This is the underside and landing gear of a 17 g quadcopter that must survive a 1 m fall, 0.17 J. Measure from the craft's centre on the floor, z up, nose toward -y.

- The circuit board's underside rests at z 12.7. A notch 11.4 mm wide in its front edge clears the nose. Its tips reach 5.2 mm outboard of each motor axis, and each carries a lamp on its underside, 4.1 mm outboard of the axis.
- The canopy has 0.9 mm screw pilots 16.4 mm out on the diagonals, for 1.2 x 4 mm screws with 2.3 mm heads. Its catches reach 5.6 mm outboard of each motor axis, z 13.5 to 14.5.
- Motors: 6.0 mm cans at x, y = ±16.5, lower ends at z 7.8. Two 0.4 mm leads leave each end and rise on the side toward the centre. Stall torque is 1 mN m.
- Battery: 19 x 19 mm, central, z 2.7 to 9.9. Its last 3.1 mm toward -x, under the charge socket, rise only to z 7.3.
- Charge socket: 4.2 wide, 3.3 deep under the board, mouth at x -10.9.
- Card: 11 wide, centred on x 1.8, leaves toward +y within 1.4 mm under the board.
- Camera barrel: 4.1 mm, axis z 13.1, face y -13.3.

We build 200,000 a year with straight-opening moulds.

The shell lands first, so it is PP, which bends before it breaks, injection moulded with a general wall of 0.7 mm.

A 21 mm square bay leaves 0.3 mm round the battery, and its floor is 2 mm off the ground. The craft stands on two prongs under each motor cup.

Each cup's 5.96 mm bore grips the can by 0.04 mm. A ledge 0.2 mm below the can takes the push when a propeller is pressed on. A channel on the cup's inner side carries the leads up.

At each arm tip a loop snaps over the canopy's catch, with 0.2 mm between bar and catch. The mould's steel rises through the loop's window, so no side action is needed. Four wells seat the screw heads at z 12, and their bosses clamp the board.

Notches in the rim, open upward, pass the charge plug and the card. A half-round chin closes on the camera's barrel from below.

CAD program (FreeCAD, mm):

```python
"""Lower shell."""

import math

import FreeCAD as App
import Part
from FreeCAD import Vector

MOTOR_PITCH = 33  # side of the square of motors
REACH = MOTOR_PITCH / math.sqrt(2)  # from the middle to a motor
ARMS = {"rear left": 45, "rear right": 135, "front right": 225, "front left": 315}
WAIST = 11  # from the middle to the hollow between two arms
WAIST_R = 16.8
STAR_R = 21  # the arms run this far, into the pods
SEAM_Z = 12.7  # rim of the lower shell
BOARD_T = 0.8
DRAFT = 1
SHUT_OFF = 3  # draft where the mould's halves shut on each other
ROOT_R = 0.25  # inside corners of the motor seats
FIT = 0.1  # round a part that is only located
PLAY = 0.2  # at a routed edge, and where several parts stack up
SCREW_AT = 16.4  # along the arm
SCREW_SEAT_Z = 12
SCREW_CLEAR, SCREW_WELL = 1.4, 2.6
WELL_BOSS_D, WELL_Z = 4, 9
MOTOR_D, MOTOR_L = 6, 12
MOTOR_Z = 19.8  # front face
CANOPY_WALL = 1
PANEL_W = 7.4
PANEL_Y = -11.6
HOOD_R, HOOD_EDGE = 3.35, 0.5
LENS_Z = SEAM_Z + BOARD_T / 2
LENS_Y = -13.3
BARREL_D, BARREL_L = 4.1, 3.8
BARREL_GRIP = 0.06  # hood and chin close on the barrel by this much
SHELL_WALL = 0.7
TRAY_FLOOR = [(6, 8.2), (STAR_R, 10)]  # radius, height
TRAY_EDGE, TRAY_DRAFT = 1.6, 2
BAY_W, BAY_Z, BAY_CORNER, BAY_EDGE = 21, 2, 1.3, 0.3
CUP_Z, CUP_FOOT_R, CUP_R = 5.7, 3.72, 3.85
FLARE_Z, FLARE_FOOT_R, FLARE_MID, FLARE_R = 9.5, 3.95, (4.45, 11.1), 4.7
CUP_GRIP = 0.04  # the cup's bore is this much under the can
LEDGE_R, CUP_HOLE = 2.4, 1.6
CHANNEL_W, CHANNEL_OUT, CHANNEL_Z = 3, 4.55, 5.9
PRONG_W, PRONG_TIP_W, PRONG_GAP, PRONG_TIP_GAP, PRONG_TIP_R = 4, 3.1, 4.7, 4.9, 3.5
LOOP_IN, LOOP_OUT, LOOP_TOP, LOOP_BAR = 5.25, 6.1, 15.9, 1.2
LOOP_ANGLE, LOOP_WINDOW, LOOP_CORNER = 102, 74, 1
LOOP_KNEE_Z, LOOP_ROOT_Z = 12.2, 10.2
LED_NOTCH_W, LED_NOTCH_H = 3.4, 1.1  # its floor stays clear of the lamp, so the rim carries a landing
CHEEK_W = 11
PORT = [(4.7, 8.6), (2.7, 7.7)]  # steps of the socket's opening: width, floor
PORT_FRAME, PORT_X = 0.6, -11.05
CHIN_Z = 9.3  # lower edge of the flat panel round the lens
RIB_W = 0.7
CARD_W = 11
CARD_X = 1.8
READER_H = 1.4

ORIGIN, UP = Vector(0, 0, 0), Vector(0, 0, 1)


def lean(height, angle=DRAFT):
    return height * math.tan(math.radians(angle))


def polar(radius, start=0):
    """Four places round the middle, each with its x pointing outward."""
    places = []
    for angle in range(start, start + 360, 90):
        a = math.radians(angle)
        places.append(App.Placement(Vector(radius * math.cos(a), radius * math.sin(a), 0), App.Rotation(UP, angle)))
    return places


def pods():
    """The four motor axes, each with its x pointing outward."""
    return polar(REACH, ARMS["rear left"])


def screw_places():
    return polar(SCREW_AT, ARMS["rear left"])


def waist_axes():
    return polar(WAIST + WAIST_R)


def copies(shape, places):
    return [shape.transformed(place.toMatrix()) for place in places]


def rounded(points, rounds=()):
    """A closed wire through the points; rounds: (corner, radius)."""
    radii = dict(rounds)
    corners = []
    for i, p in enumerate(points):
        if i not in radii:
            corners.append((p, None, p))
            continue
        radius = radii[i]
        back = (points[i - 1] - p).normalize()
        ahead = (points[(i + 1) % len(points)] - p).normalize()
        half = back.getAngle(ahead) / 2
        run = radius / math.tan(half)
        middle = p + (back + ahead).normalize() * (radius / math.sin(half) - radius)
        corners.append((p + back * run, middle, p + ahead * run))
    edges = []
    for i, (start, middle, end) in enumerate(corners):
        if middle is not None:
            edges.append(Part.Arc(start, middle, end).toShape())
        edges.append(Part.LineSegment(end, corners[(i + 1) % len(corners)][0]).toShape())
    return Part.Wire(edges)


def rectangle(width, depth, x=0, y=0):
    return [(x - width / 2, y - depth / 2), (x + width / 2, y - depth / 2),
            (x + width / 2, y + depth / 2), (x - width / 2, y + depth / 2)]


def tapered(outline, z, height, taper, rounds=()):
    """A counterclockwise outline extruded from z, narrowing by the taper angle."""
    inset = lean(abs(height), taper)
    near = [Vector(x, y, z) for x, y in outline]
    far = []
    for i, p in enumerate(near):
        n1 = (p - near[i - 1]).normalize().cross(UP)
        n2 = (near[(i + 1) % len(near)] - p).normalize().cross(UP)
        far.append(p - (n1 + n2) * (inset / (1 + n1.dot(n2))) + Vector(0, 0, height))
    far_rounds = [(corner, radius - inset) for corner, radius in rounds]
    return Part.makeLoft([rounded(near, rounds), rounded(far, far_rounds)], True, True)


def turned(outline, rounds=(), arc=360):
    """An outline of (radius, height) turned about z, evenly to both sides of +x; rounds: (corner, radius)."""
    section = Part.Face(rounded([Vector(r, 0, z) for r, z in outline], rounds))
    return section.revolve(ORIGIN, UP, arc).rotated(ORIGIN, UP, -arc / 2)


def along_lens(outline, rounds, side):
    """The upper (1) or lower (-1) half of an outline of (radius, y) turned about the lens axis."""
    section = Part.Face(rounded([Vector(r, y, LENS_Z) for r, y in outline], rounds))
    return section.revolve(Vector(0, 0, LENS_Z), Vector(0, -side, 0), 180)


def hood(side):
    root = -WAIST + CANOPY_WALL - 0.2
    return along_lens([(0, root), (HOOD_R, root), (HOOD_R, PANEL_Y - 0.5), (HOOD_R - 0.3, LENS_Y), (0, LENS_Y)], [(3, HOOD_EDGE)], side)


def lens_bore():
    return Part.makeCylinder((BARREL_D - BARREL_GRIP) / 2, BARREL_L + 1, Vector(0, LENS_Y - 1, LENS_Z), Vector(0, 1, 0))


def shell_body(inset=0.0):
    """Tray and bay, so far inside the skin."""
    top, rim = SEAM_Z + inset, WAIST_R + inset
    (r0, z0), (r1, z1) = TRAY_FLOOR
    tray = turned([(0, z0 + inset), (r0, z0 + inset), (r1, z1 + inset), (r1, top), (0, top)])
    waist = Part.makeCone(rim + lean(SEAM_Z - BAY_Z, TRAY_DRAFT), rim - lean(2, TRAY_DRAFT), SEAM_Z + 2 - BAY_Z, Vector(0, 0, BAY_Z))
    tray = tray.cut(copies(waist, waist_axes()))
    lower = [e for e in tray.Edges if isinstance(e.Curve, Part.BSplineCurve) and e.BoundBox.ZMax < top - 1]
    tray = tray.makeFillet(TRAY_EDGE - inset, lower)

    width = BAY_W - 2 * inset
    bay = tapered(rectangle(width, width), BAY_Z + inset, top - BAY_Z - inset, -DRAFT / 2 - 0.1,
                  [(corner, BAY_CORNER - inset) for corner in range(4)])
    bay = bay.makeFillet(BAY_EDGE, [e for e in bay.Edges if e.BoundBox.ZMax < BAY_Z + inset + 0.1])
    return bay.fuse(tray)


def cup_body():
    """A motor cup with the channel for its leads, which points to the middle."""
    foot, rim = Vector(FLARE_FOOT_R, 0, FLARE_Z), Vector(FLARE_R, 0, SEAM_Z)
    flare = Part.Arc(foot, Vector(FLARE_MID[0], 0, FLARE_MID[1]), rim).toShape()
    rest = Part.makePolygon([rim, Vector(0, 0, SEAM_Z), Vector(0, 0, CUP_Z), Vector(CUP_FOOT_R, 0, CUP_Z), Vector(CUP_R, 0, FLARE_Z), foot])
    section = Part.Face(Part.Wire([flare] + rest.Edges))
    cup = section.revolve(ORIGIN, UP, 360).rotated(ORIGIN, UP, 180)
    outer, half = CHANNEL_OUT, CHANNEL_W / 2
    channel = tapered([(-outer, half), (-outer, -half), (-1, -half - 1.4), (-1, half + 1.4)],
                      CHANNEL_Z, FLARE_Z + 1 - CHANNEL_Z, -DRAFT, [(0, 0.4), (1, 0.4)])
    return cup.fuse(channel)


def prongs():
    pair = turned([(0, 0), (PRONG_TIP_R, 0), (CUP_FOOT_R - 0.04, CUP_Z), (0, CUP_Z)])
    sides = [(-PRONG_TIP_W / 2, 0), (PRONG_TIP_W / 2, 0), (PRONG_W / 2, CUP_Z), (-PRONG_W / 2, CUP_Z)]
    pair = pair.common(Part.Face(rounded([Vector(x, -CUP_R, z) for x, z in sides])).extrude(Vector(0, 2 * CUP_R, 0)))
    gap = [(-PRONG_TIP_GAP / 2, 0), (PRONG_TIP_GAP / 2, 0), (PRONG_GAP / 2, CUP_Z), (-PRONG_GAP / 2, CUP_Z)]
    pair = pair.cut(Part.Face(rounded([Vector(-CUP_R, y, z) for y, z in gap])).extrude(Vector(2 * CUP_R, 0, 0)))
    return pair.makeFillet(0.25, [e for e in pair.Edges if e.CenterOfMass.z < CUP_Z - 0.1])


def tip_loop():
    """The loop that passes the board's tip and snaps over the canopy's catch."""
    bar = LOOP_TOP - LOOP_BAR
    loop = turned([(FLARE_FOOT_R - 0.2, LOOP_ROOT_Z), (FLARE_FOOT_R + 0.15, LOOP_ROOT_Z), (LOOP_OUT, LOOP_KNEE_Z), (LOOP_OUT, SEAM_Z), (LOOP_OUT - 0.05, LOOP_TOP),
                   (LOOP_IN + 0.45, LOOP_TOP), (LOOP_IN + 0.02, LOOP_TOP - 0.7), (LOOP_IN, SEAM_Z), (FLARE_R - 0.3, SEAM_Z)], [(2, 0.8), (4, 0.25)], arc=LOOP_ANGLE)
    loop = loop.cut(turned([(3, LOOP_ROOT_Z - 1), (LOOP_OUT + 1, LOOP_ROOT_Z - 1), (LOOP_OUT + 1, bar), (3, bar)], arc=LOOP_WINDOW))
    for side in (1, -1):
        corner = Part.makeBox(3, 2 * LOOP_CORNER, 2 * LOOP_CORNER, Vector(LOOP_IN - 1, -LOOP_CORNER, LOOP_TOP - LOOP_CORNER))
        corner = corner.cut(Part.makeCylinder(LOOP_CORNER, 5, Vector(LOOP_IN - 2, -side * (LOOP_CORNER + 0.01), LOOP_TOP - LOOP_CORNER + 0.01), Vector(1, 0, 0)))
        loop = loop.cut(corner.rotated(ORIGIN, UP, side * LOOP_ANGLE / 2))
    return loop


def port_steps(x, length, more=0.0):
    """The stepped opening for the charge plug, running from x towards the middle."""
    steps = []
    for width, floor in PORT:
        low = width / 2 + more - lean(more)
        high = width / 2 + more + lean(SEAM_Z - floor)
        outline = [(-low, floor - more), (low, floor - more), (high, SEAM_Z), (-high, SEAM_Z)]
        steps.append(Part.Face(rounded([Vector(x, y, z) for y, z in outline])).extrude(Vector(length, 0, 0)))
    return steps


def shell_openings():
    """Notches in the rim for the charge socket, the card and the four lamps."""
    card_w, card_h = CARD_W + 2 * (FIT + PLAY), READER_H + PLAY
    card = Part.makeBox(card_w, 6, card_h, Vector(CARD_X - card_w / 2, WAIST + 1 - 3, SEAM_Z - card_h))
    lamp = tapered(rectangle(1.6, LED_NOTCH_W), SEAM_Z, -LED_NOTCH_H, SHUT_OFF)
    return port_steps(-WAIST - 1, 3) + [card] + copies(lamp, polar(REACH + FLARE_R - 0.7, ARMS["rear left"]))


def screw_well():
    return turned([(0, WELL_Z), (SCREW_WELL / 2 + lean(SCREW_SEAT_Z - WELL_Z), WELL_Z), (SCREW_WELL / 2, SCREW_SEAT_Z), (SCREW_CLEAR / 2, SCREW_SEAT_Z),
                   (SCREW_CLEAR / 2, SEAM_Z), (0, SEAM_Z)])


def make_lower_shell():
    bore, ledge = (MOTOR_D - CUP_GRIP) / 2, MOTOR_Z - MOTOR_L - PLAY
    cup_room = turned([(0, CUP_Z - 1), (CUP_HOLE / 2, CUP_Z - 1), (CUP_HOLE / 2, CUP_Z + SHELL_WALL), (LEDGE_R, CUP_Z + SHELL_WALL), (LEDGE_R + 0.03, ledge),
                       (bore, ledge), (bore, FLARE_Z + 0.2), (FLARE_MID[0] - SHELL_WALL - 0.05, FLARE_MID[1] + 0.2),
                       (FLARE_R - SHELL_WALL, SEAM_Z + SHELL_WALL), (0, SEAM_Z + SHELL_WALL)], [(3, ROOT_R)])
    channel = tapered(rectangle(CHANNEL_OUT - 2 * SHELL_WALL, CHANNEL_W - 2 * SHELL_WALL, x=-CHANNEL_OUT / 2),
                      CHANNEL_Z + SHELL_WALL, SEAM_Z - CHANNEL_Z, -DRAFT, [(corner, 0.2) for corner in range(4)])
    cup_room = cup_room.fuse(channel)

    # carries the screw's head and clamps the board
    boss = Part.makeCone(WELL_BOSS_D / 2 + lean(SEAM_Z - WELL_Z), WELL_BOSS_D / 2, SEAM_Z - WELL_Z, Vector(0, 0, WELL_Z))
    well = boss.rotated(ORIGIN, UP, 90).fuse(tapered(rectangle(RIB_W, 7), SEAM_Z, WELL_Z - SEAM_Z, -DRAFT))

    room = shell_body(SHELL_WALL).fuse(copies(cup_room, pods()))
    room = room.cut(copies(well, screw_places()))

    # cheeks close the board's notch beside the lens
    cheek_h, notch_w = BOARD_T - FIT, 2 * HOOD_R + FIT
    centre = Vector(0, -WAIST - WAIST_R, SEAM_Z)
    cheeks = Part.makeCylinder(WAIST_R + SHELL_WALL - 0.04, cheek_h, centre)
    cheeks = cheeks.cut(Part.makeCylinder(WAIST_R + 0.04, cheek_h, centre))
    cheeks = cheeks.common(Part.makeBox(CHEEK_W, 4, cheek_h, Vector(-CHEEK_W / 2, -WAIST - 2, SEAM_Z)))
    cheeks = cheeks.cut(Part.makeBox(notch_w, 4, cheek_h, Vector(-notch_w / 2, -WAIST - 2, SEAM_Z)))

    # flat panel round the lens
    panel = tapered(rectangle(PANEL_W, 1.5, y=PANEL_Y + 0.75), SEAM_Z, CHIN_Z - SEAM_Z, 2 * DRAFT)
    panel = panel.makeFillet(0.4, [e for e in panel.Edges if e.BoundBox.ZMax < CHIN_Z + 0.1])

    pod = cup_body().fuse([prongs(), tip_loop()])
    shell = shell_body().fuse(copies(pod, pods()))
    shell = shell.fuse([panel, hood(-1)] + port_steps(PORT_X, 1, PORT_FRAME))
    shell = shell.cut(room)
    shell = shell.fuse(cheeks)
    shell = shell.cut(lens_bore())
    shell = shell.cut(shell_openings())
    shell = shell.cut(copies(screw_well(), screw_places()))
    return shell.removeSplitter()


result = make_lower_shell()
Part.show(result)
```
